A thin antenna mast stands on a sheet-metal plate above a rover's deck. Knocks on it would bend the plate, so a support is wanted between that plate and the deck below.

- Gap between deck and plate: 55 mm, set by standoffs elsewhere.
- Above: an M4 stud passes the plate in a 4.5 mm hole and reaches 6.9 mm below it. The same stud holds the mast's foot, 9.5 mm in diameter, on top.
- Below: an M3 screw comes up through a 3.4 mm hole in the deck and reaches 5.7 mm above it.
- Both holes are on one vertical line.
- A 20 N sideways knock at the mast's top, 160 mm above the plate, gives 3.2 N m here.
- Dry use; 100 a year.

The length is given: 55 mm, the same as the standoffs, or the plate would be bent when the screws are tightened. I take 9.525 mm round bar in 6061-T6, as wide as the mast's foot, so the plate is clamped between two equal faces.

If the whole 3.2 N m went into the post, the section round the M4 hole, about 82 mm³, would see 39 MPa. The bar is strong enough; the width serves the clamping faces.

Both ends are faced and drilled 11 mm deep, with 9 mm of thread: M4 on top for the stud, M3 below for the deck screw. Each thread is deeper than its screw reaches, so the screw clamps before it bottoms. The ends have 0.5 mm chamfers, and the post is anodised black.

CAD program (build123d, mm):

```python
"""Mast post."""

from build123d import *

PITCH = {2.5: 0.45, 3: 0.5, 4: 0.7, 5: 0.8}
CHAMFER = 0.5
UP, DOWN = (0, 0, 1), (0, 0, -1)
BASE, SUNK = (Align.CENTER, Align.CENTER, Align.MIN), (Align.CENTER, Align.CENTER, Align.MAX)
LOWER_RISE = 55
FOOT_D = 9.525
POST_THREAD = 9
POST_DRILL = 11


def stand(x, y, z, axis=UP, across=None):
    """The place at x, y, z whose z runs along axis."""
    return Location(Plane((x, y, z), x_dir=across, z_dir=axis))


def drill(places, diameter, depth):
    """Flat-bottomed holes, sunk along -z of each place."""
    with Locations(*places):
        Cylinder(diameter / 2, depth, align=SUNK, mode=Mode.SUBTRACT)


with BuildPart() as post:
    Cylinder(FOOT_D / 2, LOWER_RISE, align=BASE)
    chamfer(post.edges().filter_by(GeomType.CIRCLE), CHAMFER)
    for end, size in ((stand(0, 0, LOWER_RISE), 4), (stand(0, 0, 0, DOWN), 3)):
        drill([end], size, POST_THREAD)
        drill([end], size - PITCH[size], POST_DRILL)

result = post.part
```
